A steerable camera head hangs under an aircraft on a pan drive, and this part connects that drive to four vibration buffers. With the pan axis as datum, the buffers stand at ±66 mm in both directions, 15 mm across, with M4 threads in their tops. The drive's body, 44 mm in diameter, passes down through the part; its 59 mm flange rests on top, with four M2.5 screws from above at a radius of 26 mm, on the axes. Four M3 spacers for a circuit board stand at ±27 mm. The payload is 2 kg, so 3 g gives 59 N, or 15 N a buffer. It sits in a ventilated belly; 100 are wanted yearly.

All the interfaces lie in one plane, so a flat plate does the job. I laser-cut it from 3 mm 6061, tap it, tumble it and anodise it black.

The shape follows the load: a ring of 70 mm outside diameter under the drive's flange, and two crossed bars, 16 mm wide, out to the buffers. A full square would add weight between the arms and carry nothing. The 44.3 mm hole leaves 0.15 mm round the drive.

The drive's and spacers' holes are threaded in the plate itself, which saves eight nuts in a place that is hard to reach. The buffers' holes are 4.5 mm clear.

At 3 g, 15 N on an arm gives 42 MPa where the M3 hole narrows it. Across the ring, through two drive screws, it is about 50 MPa even without help from the flange. 6061-T6 yields near 276.

The model, in CadQuery:

```python
"""Receiver. Carries the pan drive and its board on four rubber buffers"""

import math
import cadquery as cq

CLEAR = {2.5: 2.9, 3: 3.4, 4: 4.5}  # clearance holes
DRIVE_SCREW_R = 26
RECEIVER_T = 3
BUFFER_XY = 66
STANDOFF_XY = 27

reach = BUFFER_XY * math.sqrt(2)
piece = cq.Workplane("XY").circle(35).extrude(RECEIVER_T)
for angle in (45, -45):
    piece = piece.union(cq.Workplane("XY").slot2D(2 * reach + 16, 16, angle).extrude(RECEIVER_T))
piece = piece.faces(">Z").workplane(origin=(0, 0, 0)).hole(2 * 22.15)
for r, d, start in ((reach, CLEAR[4], 45), (STANDOFF_XY * math.sqrt(2), 3, 45), (DRIVE_SCREW_R, 2.5, 0)):
    piece = piece.faces(">Z").workplane(origin=(0, 0, 0)).polarArray(r, start, 360, 4).hole(d)

result = piece
```
